- The centre of a twin-rim track wheel, turning on a fixed axle. One design serves road wheels and idlers.
- Datum: the wheel's middle plane.
- Two sealed ball bearings, 20 x 47 x 14 mm, with outer faces at 46 mm each side.
- A 64 mm spacer, 25.4 mm outside, lies between their inner rings. The axle nuts clamp rings and spacer hard together; no end load from this may reach the balls.
- Two steel dishes, 3.42 mm thick with a 56.3 mm bore, have their inner faces at 24 mm each side and are joined permanently to this part.
- The track's guide teeth pass between the dishes and come within 53 mm of the axis.
- Load: up to 5 kN radially, plus 1 kN sideways at a rim of 108 mm radius.
- Mud and water.
- 1,200 a year.

The dishes have to be welded on, so the hub is S235, turned from thick tube. It is 92 mm long. The middle is 60 mm in diameter and steps down to 56 mm at 24 mm each side of centre, so the shoulders set the dishes 48 mm apart without a fixture. At 30 mm radius it stays well clear of the guide teeth.

Welding would pull a finished bearing seat out of round, so both seats are bored to size afterwards, 0.02 mm under the bearing's 47 mm. That leaves 4.5 mm of wall round each bearing. Between the seats the bore is 41 mm, which gives a 3 mm shoulder and clears the spacer.

One seat is 14 mm deep and the other 14.6 mm. The second bearing therefore stops on the spacer and not on its shoulder, and the nuts' clamping force stays in the inner rings. Zinc plating follows, with the seats masked.

CAD program (FreeCAD, mm):

```python
"""Wheel hub."""

import FreeCAD as App
import Part
from FreeCAD import Vector

LEAD = 0.5  # lead-in chamfer
SEAT_FIT = 0.02  # a bearing's seat is so much under its outer ring, N7
WHEEL_BEARING = (20, 28.6, 47, 14)  # 6204: bore, inner ring, outside, width
DISH_GAP = 48
HUB_D, HUB_SEAT, HUB_L, HUB_BORE = 60, 56, 92, 41
HUB_FLOAT = 0.6  # one seat is so much deeper: its bearing stops on the spacer, and takes no end load


def turned(*profile):
    """A body of revolution about z, through (diameter, z) points."""
    points = [Vector(d / 2, 0, z) for d, z in profile]
    face = Part.Face(Part.makePolygon(points + points[:1]))
    return face.revolve(Vector(0, 0, 0), Vector(0, 0, 1), 360)


end, step, seat, bore = HUB_L / 2, DISH_GAP / 2, HUB_L / 2 - WHEEL_BEARING[3], WHEEL_BEARING[2] - SEAT_FIT
half = [(bore, end - LEAD), (bore + 2 * LEAD, end), (HUB_SEAT - 2 * LEAD, end), (HUB_SEAT, end - LEAD), (HUB_SEAT, step), (HUB_D, step)]

result = turned((HUB_BORE, seat - HUB_FLOAT), (bore, seat - HUB_FLOAT), *half, *[(d, -z) for d, z in half[::-1]], (bore, -seat), (HUB_BORE, -seat))
Part.show(result)
```
